A flag rod stands in a socket block on the outside of a robot's body, whose wall there is 3 mm ABS. Something inside the wall has to spread the block's pull. Three 3.9 mm screws come from inside, through your part and the wall, into the block. From screw A, the second is 24 above, and the third is 18 forward and 8 below.

The wall is curved both ways and leans inward toward the top; you will get its surface. Its inner face is about 154 from the robot's centre line at A, and the food hold's wall stands at 135.5. Wind bows the rod and brings about 2 N m to its foot, over and over. The place is dry to damp. Make 150 a year.

Across the 32 mm between highest and lowest screw, 2 N m makes a pull of about 63 N. Under bare screw heads that would work on thin ABS, so a pad of 39 by 51 takes it, with 8 mm corners.

One face has to match a wall curved in two directions, and the other must be flat so that the screw heads seat squarely. Printing in PA12 powder gives both without a tool at this number.

The flat face lies 143.5 from the centre line. The pad is therefore about 10.5 thick at screw A and thins to about 5 at the top, where the wall leans in. Between the flat face and the hold 8 mm remain, which clears the screw heads. The three holes are 4.5, so the screws turn freely here and bite only in the block outside.

The model, in CadQuery:

```python
"""Mast backer."""

import math
import cadquery as cq

CLEAR = {2: 2.4, 3: 3.4, 4: 4.5, 5: 5.5, 6: 6.6}  # clearance holes by thread
SKIN_ROWS = [  # level outlines: z, half width, front, rear, corner radius
    (166, 104, -186, 166, 20),
    (173, 128, -211, 194, 30),
    (200, 145, -230, 214, 32),
    (225, 153, -238, 227, 32),
    (255, 158, -242, 237, 32),
    (300, 161, -240, 243, 32),
    (380, 161, -240, 243, 32),
    (450, 160, -240, 240, 32),
    (485, 158, -238, 236, 33),
    (510, 154, -229, 231, 35),
    (531, 146, -205, 223, 36),
    (541, 131, -168, 207, 34),
    (544, 104, -120, 178, 26),
]
SIDE_R, END_R, WIDEST_Y = 2500, 1300, 45  # crown of the sides and of the ends
WALL = 3
MAST_BASE_X, MAST_BACKER_X, MAST_SCREWS = -172, -143.5, ((-38, 478), (-38, 502), (-56, 470))
X, Y, Z = cq.Vector(1, 0, 0), cq.Vector(0, 1, 0), cq.Vector(0, 0, 1)

SKIN_STEPS = [0]
for a, b in zip(SKIN_ROWS, SKIN_ROWS[1:]):
    SKIN_STEPS.append(SKIN_STEPS[-1] + math.dist(a[:2], b[:2]))


def skin_curve(column):
    """A fair curve (size, z) through one column of the rows."""
    def slope(row):
        rise = SKIN_ROWS[row + 1][column] - SKIN_ROWS[row][column]
        return cq.Vector(rise / (SKIN_STEPS[row + 1] - SKIN_STEPS[row]), 0, 0)

    return cq.Edge.makeSpline(
        [cq.Vector(row[column], row[0], 0) for row in SKIN_ROWS],
        tangents=[slope(0), slope(-2)],
        parameters=SKIN_STEPS,
        scale=False,
    )


SKIN_CURVES = [skin_curve(column) for column in (1, 2, 3, 4)]


def skin_plan(step):
    """Ends and middles of the eight arcs of a level outline, each with its outward direction."""
    (half, z), (front, _), (rear, _), (radius, _) = (
        curve.positionAt(step, mode="parameter").toTuple()[:2] for curve in SKIN_CURVES
    )
    side = cq.Vector(half - SIDE_R, WIDEST_Y, z)

    def corner(end, way):
        span, toward = (end - side).Length, (end - side).normalized()
        reach = ((SIDE_R - radius) ** 2 - (END_R - radius) ** 2 + span**2) / (2 * span)
        centre = side + toward * reach + Z.cross(toward) * (way * math.sqrt((SIDE_R - radius) ** 2 - reach**2))
        first, last = (centre - end).normalized(), (centre - side).normalized()
        return [(centre + out * radius, out) for out in (first, (first + last).normalized(), last)]

    left = [
        *corner(cq.Vector(0, front + END_R, z), -1),
        (cq.Vector(half, WIDEST_Y, z), X),
        *reversed(corner(cq.Vector(0, rear - END_R, z), 1)),
    ]
    right = [tuple(cq.Vector(-v.x, v.y, v.z) for v in pair) for pair in reversed(left)]
    return [(cq.Vector(0, front, z), Y * -1), *left, (cq.Vector(0, rear, z), Y), *right]


def arcs_through(points):
    return cq.Wire.assembleEdges(
        [cq.Edge.makeThreePointArc(points[k - 1], points[k], points[k + 1]) for k in range(0, len(points), 2)]
    )


def skin(offset=0):
    """The body as one solid, grown or shrunk square to its surface."""
    rings = []
    for angle in range(0, 181, 10):  # sections lie closest at floor and roof
        step = SKIN_STEPS[-1] * (1 - math.cos(math.radians(angle))) / 2
        plans = zip(skin_plan(step), skin_plan(step + 1e-4), skin_plan(step - 1e-4))
        rings.append(arcs_through([
            spot + Z.cross(out).cross(above - below).normalized() * offset
            for (spot, out), (above, _), (below, _) in plans
        ]))
    return cq.Solid.makeLoft(rings)


def make_mast_backer():
    """Spreads the mast's load inside the shell. X is 0 on the robot's centre line, -Y is forward, and screw A is at y -38, z 478."""
    return (
        cq.Workplane("YZ", origin=(MAST_BASE_X, 0, 0))
        .moveTo((-65 - 26) / 2, (460 + 511) / 2)
        .rect(65 - 26, 511 - 460)
        .extrude(MAST_BACKER_X - MAST_BASE_X)
        .edges("|X")
        .fillet(8)
        .intersect(cq.Workplane(obj=skin(-WALL)))
        .pushPoints(MAST_SCREWS)
        .circle(CLEAR[4] / 2)
        .cutBlind(40)
    )


result = make_mast_backer()
```
